Needed 1,500 times a year, this cover closes a mains-powered plate reader. In mm from the case's left front corner at bench level (x/y), it meets the base at z 68 round the joined rectangles 0–424/0–329, 21–552/206–378 and 108–573/−10–335, over a 2.5 mm tongue 1.9–3.45 inside the edge, and takes M4 screws from below at z 122 over 16/14, 402/14, 51/362, 270/362, 535/362 and at z 57.5 over 561/10, 561/320. A 291 x 107 keypad plate, 1.8 thick, is centred at 256.5/60, z 191, sloping 20.5°; a 92 mm fan at x 348, z 113 and a 55 x 40 mains inlet at x 492, z 88.5 face the rear; on the right a door 148 wide and 6 thick, centred on y 115 and hinged at x 416, z 75, stands to z 130 and folds outward for a drawer reaching x 572, underside z 88, which a 20 N hand sinks 1.5.

A sloping console, a drawer shelf and a rear block have to form one skin over mains parts. That shape suits injection moulding, in flame-retardant PC-ABS V0, with 3.5 mm walls and drafted sides that part at the seam.

The keypad plate drops into a recess 1.8 mm deep, so it lies flush. A 275 x 91 mm opening under it leaves a ledge about 8 mm wide for glue and passes the parts behind the keys.

The shelf's top is at z 82, 6 mm under the drawer; a hand's press uses 1.5 mm of that. The shelf runs to x 573, just past the drawer's nose. A recess 150 mm wide in it receives the opened door. The door's opening ends at z 132, 2 mm above the door.

The rear windows run down to the seam and their sides lean, so the two mould halves shut against each other there and no slide is needed. Seven bosses have bores that are 5 mm wide over the first 9 mm, for M4 inserts, and taper above. Shallow grooves line the rear block's top.

CAD program (CadQuery, mm):

```python
"""Upper shell."""

import cadquery as cq
from math import radians, tan

SEAM = 68
DRAFT = 2
DOOR_LEAN = 3
EDGE_R = 4
TOP_R = 8
BODY = (0, 424, 0, 329, 180)
BLOCK = (21, 552, 206, 378, 170)
SHELF = (108, 573, -10, 335, 82)
RIM_Z = 54
BUMPER_R = 11
BROW_Z, SLOPE, PEAK_Y, VALLEY_Y = 170, 20.5, 125, 131  # the console
LANE, DOOR_W, WINDOW_Z = 115, 148, 132  # the drawer's middle, its door, the top of the opening
RECESS_END, RECESS_SLOPE = 549, 5
GROOVE_PITCH = 11.2
TOP_GROOVES = 46
TOP_GROOVE_AT = (286.5, 351)
FAN_AT = (348, 113)
FAN_WINDOW = (97, 88.5, 152.5)
INLET_AT = (492, 88.5)
INLET_WINDOW = (58, 55, 109.5)
REAR_WINDOWS = [(FAN_AT[0], FAN_WINDOW), (INLET_AT[0], INLET_WINDOW)]
WALL = 3.5
TONGUE = 2.5
TOWER_Z = 122
TOWERS = [(16, 14), (402, 14), (51, 362), (270, 362), (535, 362)]
SHELF_SCREWS = [(561, 10), (561, 320)]
KEYPAD = (291, 107)
KEYPAD_X = 256.5
KEYPAD_UP = 60
FILM = 0.254
LEDGE = 8
SHEET = 1.52
DOORWAY_X = 405
LEAN = tan(radians(DRAFT))
BROW_Y = (BROW_Z - SEAM) * LEAN
KEY_FACE = cq.Plane(
    cq.Location((KEYPAD_X, BROW_Y, BROW_Z), (SLOPE, 0, 0)) * cq.Location((0, KEYPAD_UP, -FILM))
)  # top of the keypad plate


def span(x0, x1, y0, y1, z, height, r=0):
    """A slab between its sides, standing on z."""
    slab = cq.Workplane("XY").box(x1 - x0, y1 - y0, height, centered=False).translate((x0, y0, z))
    return slab.edges("|Z").fillet(r) if r else slab


def arch(y0, y1, z, r0, r1):
    """A side view with drafted front and rear: (y, z, corner radius)."""
    rise, root = (z - SEAM) * LEAN, SEAM - 10
    return [(y0 - 10 * LEAN, root, 0), (y0 + rise, z, r0), (y1 - rise, z, r1), (y1 + 10 * LEAN, root, 0)]


def mass(x0, x1, outline, inset, lean=DRAFT):
    """One block of the case: its side view between two drafted ends, with rounded edges."""
    points = [cq.Vector(x0 - 5, y, z) for y, z, _ in outline[::-1]]
    view = cq.Face.makeFromWires(cq.Wire.makePolygon(points, close=True))
    for y, z, r in outline[1:-1]:
        at = cq.Vector(x0 - 5, y, z)
        corner = min(view.Vertices(), key=lambda v: (v.Center() - at).Length)
        view = view.fillet2D(r, [corner])
    wire = view.outerWire()
    if inset:
        wire = wire.offset2D(-inset)[0]
    block = cq.Solid.extrudeLinear(wire, [], cq.Vector(x1 - x0 + 10, 0, 0))

    low, high = -20, 160  # from the seam
    left, right, right_lean = x0 + inset, x1 - inset, tan(radians(lean))
    between_ends = (
        cq.Workplane("XZ")
        .polyline([
            (left + low * LEAN, SEAM + low),
            (right - low * right_lean, SEAM + low),
            (right - high * right_lean, SEAM + high),
            (left + high * LEAN, SEAM + high),
        ])
        .close()
        .extrude(500, both=True)
    )
    return (
        cq.Workplane(obj=block)
        .intersect(between_ends)
        .faces("<X or >X")
        .edges("not <Z")
        .fillet(EDGE_R - inset)
    )


def console(inset=0):
    front, _, *rear = arch(*BODY[2:], TOP_R, TOP_R)
    peak = BROW_Z + (PEAK_Y - BROW_Y) * tan(radians(SLOPE))
    outline = [front, (BROW_Y, BROW_Z, TOP_R), (PEAK_Y, peak, TOP_R), (VALLEY_Y, BODY[4], 1), *rear]
    return mass(*BODY[:2], outline, inset, DOOR_LEAN)


def seam_outline(inset):
    """The plan of the case at the seam, as high as the tongue."""
    plan = cq.Workplane("XY")
    for i, (x0, x1, y0, y1, _) in enumerate((BODY, BLOCK, SHELF)):
        part = span(x0 + inset, x1 - inset, y0 + inset, y1 - inset, SEAM, TONGUE, EDGE_R - inset)
        plan = plan.union(part) if i else part
    return plan


def keypad_cut(width, height, r, y, rise):
    """A rounded rectangle under the keypad plate, swept straight up or down."""
    wire = cq.Workplane(KEY_FACE).workplane(offset=-SHEET).center(0, y).rect(width, height).val()
    wire = wire.fillet2D(r, wire.Vertices())
    return cq.Solid.extrudeLinear(wire, [], cq.Vector(0, 0, rise))


def upper_skin(inset=0):
    """The upper shell as a solid; with an inset, the room inside it."""
    half = DOOR_W / 2 + 1 + inset
    x0, x1 = BODY[1] - 15, RECESS_END + inset
    floor = [(x, SEAM + 0.2 - inset + (x - BODY[1]) * tan(radians(RECESS_SLOPE))) for x in (x0 - 10, x1 + 10)]
    above_floor = (
        cq.Workplane("XZ")
        .polyline([*floor, (x1 + 10, 100), (x0 - 10, 100)])
        .close()
        .extrude(500, both=True)
    )
    recess = (
        cq.Workplane(cq.Plane(((x0 + x1) / 2, LANE, SHELF[4] + 1), (1, 0, 0), (0, 0, -1)))
        .sketch()
        .rect(x1 - x0, 2 * half)
        .vertices()
        .fillet(3 + inset)
        .finalize()
        .extrude(22, taper=DRAFT)
        .intersect(above_floor)
    )
    skin = (
        mass(*SHELF[:2], arch(*SHELF[2:], BUMPER_R, 5), inset)
        .cut(recess)
        .union(console(inset))
        .union(mass(*BLOCK[:2], arch(*BLOCK[2:], TOP_R, TOP_R), inset))
    )
    if not inset:
        grooves = (
            cq.Workplane("XY", origin=(*TOP_GROOVE_AT, BLOCK[4]))
            .rarray(GROOVE_PITCH, 1, TOP_GROOVES, 1)
            .rect(2.2, 33)
            .extrude(-1.2)
        )
        skin = skin.cut(grooves).cut(keypad_cut(KEYPAD[0] + 0.6, KEYPAD[1] + 1.2, 2.3, -0.3, 4))
    return skin


def rear_window(x, foot, head, top):
    """An opening for fan or inlet, which runs down to the seam."""
    return (
        cq.Workplane("XZ", origin=(x, BLOCK[3] + 10, 0))
        .polyline([(-foot / 2, SEAM - 1), (foot / 2, SEAM - 1), (head / 2, top), (-head / 2, top)])
        .close()
        .extrude(19)
        .edges("|Y and >Z")
        .fillet(2)
    )


def make_upper_shell():
    foot = (DOOR_W + 4) / 2
    head = foot - 75 * tan(radians(1))
    window = (
        cq.Workplane("YZ", origin=(DOORWAY_X, LANE, WINDOW_Z))
        .polyline([(-foot, -75), (foot, -75), (head, 0), (-head, 0)])
        .close()
        .extrude(30)
        .edges("|X and >Z")
        .fillet(2)
        .intersect(console())
    )

    room = upper_skin(WALL)
    boss = (  # for M4 inserts
        cq.Workplane("XZ")
        .polyline([(2.5, 0), (5, 0), (5.6, 60), (1.95, 60), (2.5 - 0.55 * 9 / 60, 9), (2.5, 9)])
        .close()
        .revolve(360, (0, 0, 0), (0, 1, 0))
        .val()
    )
    places = [(*p, TOWER_Z) for p in TOWERS] + [(*p, RIM_Z + WALL) for p in SHELF_SCREWS]
    bosses = cq.Workplane("XY").pushPoints(places).eachpoint(lambda loc: boss.moved(loc), True)
    bosses = room.union(span(0, 600, 0, 400, RIM_Z, 15)).intersect(bosses)

    # cut off at the seam, but for the floor of the recess
    below = span(-10, SHELF[1] + 10, -20, BLOCK[3] + 10, SEAM - 15, 15).cut(
        span(DOORWAY_X, RECESS_END, LANE - DOOR_W / 2 - 10, LANE + DOOR_W / 2 + 10, SEAM - 5, 5)
    )
    shell = upper_skin().cut(room).cut(below)
    shell = shell.cut(seam_outline(1.7).cut(seam_outline(WALL + 0.3)))  # rebate for the tongue
    shell = shell.union(bosses).cut(window)
    for x, sizes in REAR_WINDOWS:
        shell = shell.cut(rear_window(x, *sizes))
    # opening under the keypad
    return shell.cut(keypad_cut(KEYPAD[0] - 2 * LEDGE, KEYPAD[1] - 2 * LEDGE, 3, 0, -4))


result = make_upper_shell()
```
